- Job: carry the top plate of a lift-out vial rack at a fixed height over the rack's floor, at four points.
- Datum: the floor's upper face, z = 0. The plate's flat underside lies at z = 40 mm.
- On the post's axis the 4 mm thick floor has a 4.5 mm hole, and the plate has an M4 thread. An M4 screw runs up from under the floor into the plate.
- Load: the plate weighs 3 kg, so about 7.5 N a post, plus up to 2 kN from the tightened screw.
- Room: four vials surround the axis, in 30 mm holes centred 24 mm away. Nothing may come further than 9 mm from the axis.
- Surroundings: indoor laboratory, with drips of water.
- Needed: 600 a year.

The post is a spacer in compression, and its length sets the plate's height. I make it a plain tube of 6061-T6 aluminium, 40 mm long, turned from bar. Turning faces both ends square to the axis, so the plate lies level on four posts of equal length.

The bore is 4.5 mm, the same as the floor's hole, and lets the M4 screw pass with 0.25 mm all round. The thread stays in the plate, so the post needs none and can go in either way up.

The outside is 10 mm. That leaves a ring of 62.6 mm², and the screw's 2 kN gives 2,000 / 62.6 = 32 MPa, low for this alloy. With a radius of 5 mm it also keeps 4 mm inside the 9 mm that the vials leave free. The aluminium stands up to drips of water without a coating.

The part in build123d (millimetres):

```python
"""Rack post."""

from build123d import *

RIGHT = (1, 0, 0)
BACK = (0, 1, 0)
UP = (0, 0, 1)
CUT = Mode.SUBTRACT
CLEARANCE = {2: 2.4, 2.2: 2.6, 3: 3.4, 4: 4.5}
RACK_TOP = 126
RACK_PLATE_T = 30
RACK_FLOOR_Z = 56


def workplane(axis, level):
    """The plane across an axis; its coordinates are the two others, in the order x, y, z."""
    return {"x": Plane.YZ.offset(level), "y": Plane.XZ.offset(-level), "z": Plane.XY.offset(level)}[axis]


def push(sketch, axis, span, mode):
    way = {"x": RIGHT, "y": BACK, "z": UP}[axis]
    add(extrude(sketch.sketch, span[1] - span[0], dir=way, mode=Mode.PRIVATE), mode=mode)


def rounds(axis, span, d, centres=((0, 0),), mode=Mode.ADD):
    with BuildSketch(workplane(axis, span[0])) as sketch:
        with Locations(*centres):
            Circle(d / 2)
    push(sketch, axis, span, mode)


with BuildPart() as post:
    height = RACK_TOP - RACK_PLATE_T - RACK_FLOOR_Z
    rounds("z", (0, height), 10)
    rounds("z", (0, height), CLEARANCE[4], mode=CUT)

result = post.part
```
